- Holds a satellite antenna above the foredeck of a survey boat.
- Datum: the deck, at the antenna's centre.
- Antenna: 640 g, 204 mm across, held by a 5/8-11 bolt from below with a 14 mm nut under its base. Its wide underside begins about 39 mm above that base.
- Foot block, already on the deck: 52 mm wide, 44 mm long and 18 mm high. It has two M5 threads in each side, 9 mm up and 12 mm fore and aft of centre.
- A second antenna, 132 mm across, stands 143 mm aft and is 114 mm high. The two overlap in plan and must not touch.
- Slamming: take 5 g in any direction.
- One per boat, 25 a year, in salt spray.

Two things fix this part: a bolt that must go in from below, and a neighbour that the antenna has to overhang. An inverted U answers both. It is open at front and back for the bolt's head and a spanner, and its top is 96 mm above the deck. With the nut, the antenna's wide underside then begins near 149 mm, about 35 mm above the neighbour's highest point.

It is bent from 5052-H32 flat, 44 × 3 mm, with 5 mm inside radii, then drilled and powder-coated. The legs stand 52.2 mm apart, so they slip over the 52 mm block, and end 0.5 mm above the deck, so the screws and not the leg ends set its seat.

At 5 g the antenna and its bolt push with about 40 N. Sideways, that bends each leg with roughly 1.7 N m, or 26 MPa. Fore and aft the legs stand on edge and are far stiffer. The top hole is 16.5 mm for the bolt.

The part in FreeCAD (millimetres):

```python
"""Antenna stand."""

import FreeCAD as App
import Part
from FreeCAD import Vector

SIDES = (-1, 1)  # fore, aft
UP = Vector(0, 0, 1)
PORT = Vector(1, 0, 0)
CLEAR = {3: 3.4, 4: 4.5, 5: 5.5, 6: 6.6, 8: 9}
BOX_T = 2
ROOF_Z = 740
DECK_Z = ROOF_Z + BOX_T
STAND_TOP = 838
STAND_T = 3
STAND_FOOT = (52, 44, 18)
STAND_SCREWS = 24
STAND_X, STAND_BEND = (STAND_FOOT[0] + STAND_T) / 2 + 0.1, 5


def drilled(shape, d, depth, spots, face=UP):
    """The shape with a hole at each spot of a face that looks the given way."""
    return shape.cut([Part.makeCylinder(d / 2, depth, Vector(*spot), face * -1) for spot in spots])


def rounded(half, bottom, top, radius):
    """A block as long as the foot, with its two upper long edges rounded."""
    length = STAND_FOOT[1]
    block = Part.makeBox(2 * half, length, top - bottom, Vector(-half, -length / 2, bottom))
    edges = [e for e in block.Edges
             if abs(e.CenterOfMass.z - top) < 1e-4 and abs(abs(e.CenterOfMass.x) - half) < 1e-4]
    return block.makeFillet(radius, edges)


x, top = STAND_X, STAND_TOP - DECK_Z
outside = rounded(x + STAND_T / 2, 0.5, top, STAND_BEND + STAND_T)
inside = rounded(x - STAND_T / 2, 0.5, top - STAND_T, STAND_BEND)
part = outside.cut(inside)
part = drilled(part, 16.5, STAND_T, [(0, 0, top)])
part = drilled(part, CLEAR[5], 4 * x, [(2 * x, e * STAND_SCREWS / 2, STAND_FOOT[2] / 2) for e in SIDES], PORT)

result = part
Part.show(result)
```
